- Closes the turning seam of a robot wrist joint against splashes and dust, and hides the screws beneath it.
- Datum: the side of the output flange's 79 mm band, z = 0, with z toward the housing.
- Flange: 73 mm cylinder from z = 0 past the housing's end. The ring turns with it.
- Screws: six countersunk M3 heads, 6.7 mm across, at z = 4.6, lying 0.2 mm under the surface.
- Housing: flat end face at z = 8.5, between 75 and 79 mm diameter. It turns against the ring by ±175° at up to 180°/s.
- The ring has to come off by hand for service and go back on.
- Grease may reach it. Outside diameter may be 90 mm at most.
- Three per robot, 4,500 a year.

It has to stretch over the flange, grip it and rub on the housing, with grease about. That makes it NBR, pressed in a mould as one closed ring.

The body is 6.5 mm long and 3.4 thick. I mould its bore at 72.2 mm, 1.1 % under the flange's 73, so it holds by its own tension and can be rolled off to reach the screws. Fitted, it stands 0.4 mm proud of the 79 mm band.

Only a thin lip touches the moving face, because the full section pressed against it would drag. The lip leans inward and is 1 mm thick at its tip, which runs at 77 mm diameter when fitted, the middle of the end face. It reaches 0.5 mm past the face when free, and that bend is the sealing pressure. At 180°/s it rubs at 38.5 mm × π rad/s = 0.12 m/s, slow enough for a greased lip.

The model, in build123d:

```python
"""Small seam ring."""

import math
from types import SimpleNamespace
from build123d import *

WRIST_DROP = 102  # J4 to J6
ARM_Y = 130  # upper arm beside J1, toward the shoulder's cap
JOINT_SIZES = dict(
    name=("Large", "Small"),
    barrel_d=(115, 79),
    port_d=(114, 78),
    blend=(14, 10),  # fillet between port and barrel
    mouth_z=(-60, -45),  # the barrel's end at the seam ring
    band_z=(-70, -53.5),  # the flange's white band begins
    flange_z=(-72, -57.5),  # the face that the next link seats on
    rim_z=(39.5, 27.5),  # where the cap's slanted rim crosses the axis
    rim_angle=(22, 21),
    cap_z=(76.5, 62.5),
    cap_tilt=(5, 0),
    crown=((37, 42.5, 51, 10), (27, 30, 35, 4.5)),  # radii of the dish's floor, its lip and the flat; drop of the rounded edge
    dish=(1.5, 1),
    post_r=(51, 32.5),  # the cap's screws
    post_angles=((45, 135, 225, 315), (60, 180, 300)),
    spigot_d=(102, 66),
    spigot_bore=(90, 56),
    play=(0.1, 0.08),  # off the spigots
    skirt_d=(109, 73),
    screw_m=(4, 3),  # skirt, reducer and output screws
    skirt_screws=(10, 6),
    skirt_screw_z=(7.4, 8.6),  # from the seating face, under the seam ring; the heads go in past the barrel's mouth
    skirt_screw_l=(10, 8),
    dowel_d=(3, 2),
    disc=(6, 4),  # the output flange's floor
    reducer=(25, 14),  # frame size of the hat-type strain wave unit
    reducer_d=(110, 70),
    reducer_l=(40, 28.5),
    reducer_r=(51, 32),
    reducer_screws=(12, 8),
    reducer_start=(0, 22.5),  # keeps the screws clear of the ribs
    reducer_screw_l=(40, 30),
    hat_t=(3.6, 2.4),  # the flexspline's flange
    race_d=(86, 51),  # between the crossed roller rings
    race_z=(14.5, 9.5),  # outer ring above the output face
    spline_d=(85, 50),  # circular spline
    spline_t=(11, 7),
    teeth_d=(63.5, 35.6),
    cam_press=(0.04, 0.03),  # the shaft in the wave generator
    output_r=(38.5, 22),
    output_screws=(12, 8),
    output_screw_l=(25, 16),
    output_ring=((66, 1.5), (36.5, 1)),  # O-ring in the flange, between the reducer's grease and the output screws: bore, cord
    plate_t=(6, 5),  # adapter plate
    oring_d=(90, 54),
    web_t=(10, 8),  # the housing's wall that takes the reducer's screws
    bearing=(("6805", 25, 37, 7), ("6803", 17, 26, 5)),
    nose_seal=((22, 28, 4), (15, 21, 3)),  # in the flange, on the shaft's nose: bore, outside, width
    tube_bearing=(("6704", 20, 27, 4), ("6702", 15, 21, 4)),  # at the output encoder
    wave_t=(0.7, 0.35),  # strip of the wave washer
    hub_d=(44, 31),  # round the bearings
    stator_d=(85, 50),
    stator_bore=(63, 35),
    stator_z=(-1, -2.5),
    stack=(13, 8),
    coil=(5.5, 4),  # end windings
    stator_rim=(2.2, 1.6),
    rotor_bore=(51, 26),
    sleeve_d=(93, 57),  # round the stator
    seat_z=(20.5, 12),  # the brake carrier's seat
    carrier_t=(5, 4.5),
    pilot=(2, 1.5),
    shaft_bore=(20, 13),
    flats=(22.5, 15),  # across the flats that drive brake and encoder
    tube_d=(18.5, 12),
    tube_bore=(16, 9.5),
    tube_flat_angle=(170, 210),  # the flat for the encoder hub's set screw
    brake_d=(75, 48),
    brake_l=(14, 13),
    brake_r=(33.5, 20.5),
    brake_m=(3, 2.5),
    brake_screw_l=(20, 18),
    code_d=(44, 29),  # encoder rings
    standoff_r=(44, 28.5),
    lower_standoff=(20, 19),
    board_d=(104, 68),
    board_turn=(90, 118),  # the drive board's own x, along which its bridge lies
    notch_d=(28, 20),  # in the board's edge, for the harness from the port
    pair_angle=(5, 171),  # the power pair's side of the cable tube, under the board
    tube_ways=((275, 95), (236, 296)),  # the ways in which the power and the signal plug lie from the tube, degrees
    port_ways=((155, 205), (143, 198)),  # and from the notch
    brake_lead=(243, 160),  # where the brake's lead rises round the board's edge, degrees
    window=((28, 30), (20, 22)),  # cable way from the port: width, height
    cable_d=((4, 3.5), (3, 3)),  # power pair; bus and stop lines
    cable_apart=(2.2, 1.7),  # each from the harness's middle
    motor_lead=(2, 1.4),  # thickness of the flat lead: three phases, in the small joint with the thermistor's pair
)
LARGE, SMALL = (SimpleNamespace(**{size: pair[k] for size, pair in JOINT_SIZES.items()}) for k in (0, 1))
WALL = 3.5  # cast walls
EDGE = 0.5
FLAT_PLAY = 0.15  # off the shaft's milled flats, on which the brake's disc floats and the encoder ring slides
SKIRT_L = 12
LIP = 1.5  # shoulders behind bearings
WAVE_H = 1.4
SHAFT_GAP, NOSE_GAP = 1, 0.5  # between the flange and the wave generator; before and behind the nose seal
CODE_GAP = 0.6
HUB_GRIP = 4.8
ARM_T = 2.5
POST_L = 40
UPPER_STANDOFF = 9
PCB = 1.6
LEAD_D = 1.5
RING_PROUD = 0.4  # seam ring over the barrel
RING_LIP, LIP_T, RING_SQUEEZE = 2.5, 1, 0.5  # its thin, greased lip leans inward and runs on the middle of the housing's mouth
RING_STRETCH = 0.011
for j in (LARGE, SMALL):  # the stack of a joint, from the output up
    j.radius = j.barrel_d / 2
    j.floor_z = j.flange_z + SKIRT_L
    j.skirt_angles = [360 * (k + 0.5) / j.skirt_screws for k in range(j.skirt_screws)]
    j.dowel_r = (j.spigot_d + j.spigot_bore) / 4
    j.output_z = j.floor_z + j.disc
    j.plate_z = j.output_z + j.reducer_l
    j.web_z = j.plate_z + j.plate_t
    j.gap_z = j.web_z + j.web_t
    j.mouth_d = j.skirt_d + 1
    j.shoulder_d = j.stator_d - 2 * j.stator_rim + 2
    j.carrier_z = j.seat_z + j.carrier_t
    j.shaft_d, j.bearing_d, j.bearing_w = j.bearing[1:]
    j.front_bearing_z = j.web_z - j.bearing_w
    j.rear_bearing_z = j.carrier_z - LIP - WAVE_H - j.bearing_w
    j.seal_z = j.front_bearing_z - LIP  # the seal's air side
    j.recess = j.nose_seal[2] - SHAFT_GAP + NOSE_GAP  # the nose seal's seat in the flange
    j.brake_seat, j.code_seat = j.shaft_d - 0.2, j.shaft_d - 1.5
    j.shaft_flats = j.flats - FLAT_PLAY
    j.reader_z = j.carrier_z + j.lower_standoff
    j.bridge_z = j.reader_z + PCB
    j.hub_z = j.bridge_z + CODE_GAP
    j.tube_end = j.hub_z + HUB_GRIP
    j.board_z = j.bridge_z + ARM_T + UPPER_STANDOFF
    j.board_top = j.board_z + PCB
    j.post_z = j.carrier_z + POST_L
    j.channel_r = (j.sleeve_d / 2 + j.radius - WALL) / 2  # the cables' way past the stator
    j.lead_r = j.board_d / 2 + LEAD_D
    j.notch_r = j.lead_r + 1
    j.rim = Location((0, 0, j.rim_z), (0, -j.rim_angle, 0))
LARGE.port_x = ARM_Y + LARGE.flange_z
SMALL.port_x = WRIST_DROP + SMALL.flange_z


def chamfered(points):
    """A closed profile as plain corners; a third number on a corner is its chamfer."""
    out = []
    for k, p in enumerate(points):
        if len(p) == 2:
            out.append(tuple(p))
            continue
        for q in (points[k - 1], points[(k + 1) % len(points)]):
            f = p[2] / math.dist(p[:2], q[:2])
            out.append((p[0] + f * (q[0] - p[0]), p[1] + f * (q[1] - p[1])))
    return out


def half_section(points):
    """Half of a round piece, as (radius, z) corners."""
    with BuildSketch(Plane.XZ) as half:
        Polygon(*chamfered(points), align=None)
    return half.sketch


def seam_ring_profile(j):
    """As moulded: the fitted section, moved in as a whole by the stretch."""
    grip, r, lip = j.skirt_d / 2, j.radius + RING_PROUD, (j.mouth_d / 2 + EDGE + j.radius) / 2
    tip = j.mouth_z - j.band_z + RING_SQUEEZE
    root = tip - RING_LIP
    fitted = [(grip, 0), (r, 0, 0.4), (r, root + 0.5), (lip + LIP_T / 2, tip), (lip - LIP_T / 2, tip), (r - LIP_T - 0.2, root), (grip, root)]
    return [(radius - RING_STRETCH * grip, *rest) for radius, *rest in fitted]


j = SMALL

with BuildPart() as ring:
    revolve(half_section(seam_ring_profile(j)), Axis.Z)

result = ring.part
```
